Between the upper deck and the arm drive of our pinned-beam robot there is an 8 mm layer to fill. One design must serve in two places there, 200,000 pieces a year.

Datum: the piece's centre, with z up and the long way along y. All joints are 4.8 pins on an 8 mm grid. They need 4.9 holes with 6.2 mouths, 0.8 deep, and a ledge 7.0 from the face where the pin enters.

- Place one: pins from below at (±8, 16), from above at (±8, ±8) and (-8, -16).
- Place two: pins from below at (0, 16) and (8, -8), from above at (-8, ±8) and (0, -16). One more enters along x from the outside at (-8, 0), at mid-height.

That last pin pulls upward with 86 N when someone holds the arm against its motor. Pupils may fit the piece either way round.

Both pin patterns, and either way round, are covered by one symmetrical set of holes. Ten run along z: at (±8, ±16), (±8, ±8) and (0, ±16). Two run along x, at (±8, 0).

I make it a closed frame, 23.8 x 39.8 and 7.8 high, with an 8.2 x 24.2 opening. The opening keeps the bars near one module wide, so they cool evenly, and it lets the cross holes end in free air, where a pin's lip can catch. The short bars tie the long ones together when the side pin lifts one of them.

That pin's 86 N acts across it, so the pin can't slip out of its hole. Above and below each cross hole the bar is relieved, leaving a tube about 7.2 across.

ABS is stiff and moulds true enough for friction fits. The z holes form in the mould's opening direction, with 0.5° draft, and two side cores make the cross holes.

The part in FreeCAD (millimetres):

```python
"""Small frame."""

import math
import FreeCAD as App
import Part
from FreeCAD import Vector

M = 8
PLAY = 0.1  # each face stands this far inside its module
BEAM_H = 7.8
HOLE_D, MOUTH_D, MOUTH_H = 4.9, 6.2, 0.8
SEAT = BEAM_H - MOUTH_H  # from a face to the ledge that a pin's lip catches behind
TUBE_D = 7.2
CORE_W = 5
SADDLE_L, SADDLE_Z = 7.6, 2  # the core-outs over a cross tube
DRAFT = 0.5


def lean(depth):
    """How far a drafted wall leans over that depth."""
    return depth * math.tan(math.radians(DRAFT))


def both(*sizes):
    """The sizes with every choice of signs."""
    signed = [()]
    for size in sizes:
        signed = [(*s, v) for s in signed for v in ((-size, size) if size else (0,))]
    return signed


X, Y, Z = Vector(1, 0, 0), Vector(0, 1, 0), Vector(0, 0, 1)


def turned(points):
    """A solid of revolution about Z from (radius, height) points."""
    corners = [Vector(r, 0, z) for r, z in points]
    return Part.Face(Part.makePolygon(corners + corners[:1])).revolve(Vector(), Z, 360)


def rectangle(x, y, z):
    """A rectangle at height z, from its half sizes."""
    corners = [Vector(-x, -y, z), Vector(x, -y, z), Vector(x, y, z), Vector(-x, y, z)]
    return Part.makePolygon(corners + corners[:1])


def rounded_rectangle(x, y, r, z):
    """A rounded rectangle at height z, from its corner centres at +-x, +-y."""
    centres = [(x, y), (-x, y), (-x, -y), (x, -y)]
    arcs = [Part.makeCircle(r, Vector(cx, cy, z), Z, 90 * i, 90 * i + 90) for i, (cx, cy) in enumerate(centres)]
    edges = []
    for arc, following in zip(arcs, arcs[1:] + arcs[:1]):
        edges += [arc, Part.makeLine(arc.Vertexes[-1].Point, following.Vertexes[0].Point)]
    return Part.Wire(edges)


def drafted(middle, top):
    """A drafted solid, the same above and below Z = 0."""
    upper = Part.makeLoft([middle, top], True, True)
    return upper.fuse(upper.mirror(Vector(), Z))


def pin_hole():
    """Through a beam, with a mouth on each face."""
    ledge = BEAM_H / 2 - MOUTH_H
    half = [(0, BEAM_H / 2 + PLAY), (MOUTH_D / 2 + 2 * lean(MOUTH_H), BEAM_H / 2 + PLAY), (MOUTH_D / 2, ledge), (HOLE_D / 2 + lean(ledge), ledge)]
    return turned([*half, (HOLE_D / 2, 0), *[(r, -z) for r, z in reversed(half)]])


def side_hole(depth=SEAT):
    """From a face at Z = 0 downward, on one core pin."""
    return turned([
        (0, 3 * PLAY),
        (MOUTH_D / 2 + 2 * lean(MOUTH_H), 3 * PLAY),
        (MOUTH_D / 2, -MOUTH_H),
        (HOLE_D / 2 + lean(depth - MOUTH_H) / 2, -MOUTH_H),
        (HOLE_D / 2 - lean(depth - MOUTH_H) / 2, -depth),
        (0, -depth),
    ])


def saddle():
    """The pockets above and below a cross tube that lies along Y."""
    width = CORE_W - 0.4
    lower, upper = [Part.makeBox(SADDLE_L, width, 2, Vector(-SADDLE_L / 2, -width / 2, z - 1)) for _, _, z in both(0, 0, SADDLE_Z + 1)]
    return lower.fuse(upper).cut(Part.makeCylinder(TUBE_D / 2, M, Vector(0, -M / 2, 0), Y))


SMALL_FRAME_SIDEWAYS = both(M, 0)
wide = 3
long = 5
upright = [*both(M, 2 * M), *both(M, M), *both(0, 2 * M)]
sideways = SMALL_FRAME_SIDEWAYS

x_bar, y_bar = (wide - 1) * M / 2, (long - 1) * M / 2
# places on the side bars, with Y pointing out of the frame
outward = [App.Placement(Vector(x, y, 0), App.Rotation(Z, math.copysign(90, -x))) for x, y in sideways]

top = BEAM_H / 2
grow = lean(top)
part = drafted(
    rounded_rectangle(x_bar, y_bar, BEAM_H / 2, 0),
    rounded_rectangle(x_bar, y_bar, BEAM_H / 2 - grow, top),
)

inner_x, inner_y = x_bar - BEAM_H / 2, y_bar - BEAM_H / 2
for x, y in [
    (inner_x, inner_y),
    (inner_x + MOUTH_H, MOUTH_D / 2),  # the inner mouths run out to both faces
]:
    part = part.cut(drafted(rectangle(x, y, 0), rectangle(x + grow, y + grow, top)))

hole = pin_hole()
part = part.cut([hole.translated(Vector(x, y, 0)) for x, y in upright])

hole = side_hole(SEAT + PLAY)
to_face = App.Placement(Vector(0, BEAM_H / 2, 0), App.Rotation(X, -90))
part = part.cut([hole.transformed((place * to_face).toMatrix()) for place in outward])

pockets = saddle()
to_core = App.Placement(Vector(0, 0.3, 0), App.Rotation())
for place in outward:
    part = part.cut(pockets.transformed((place * to_core).toMatrix()))

result = part.removeSplitter()
Part.show(result)
```
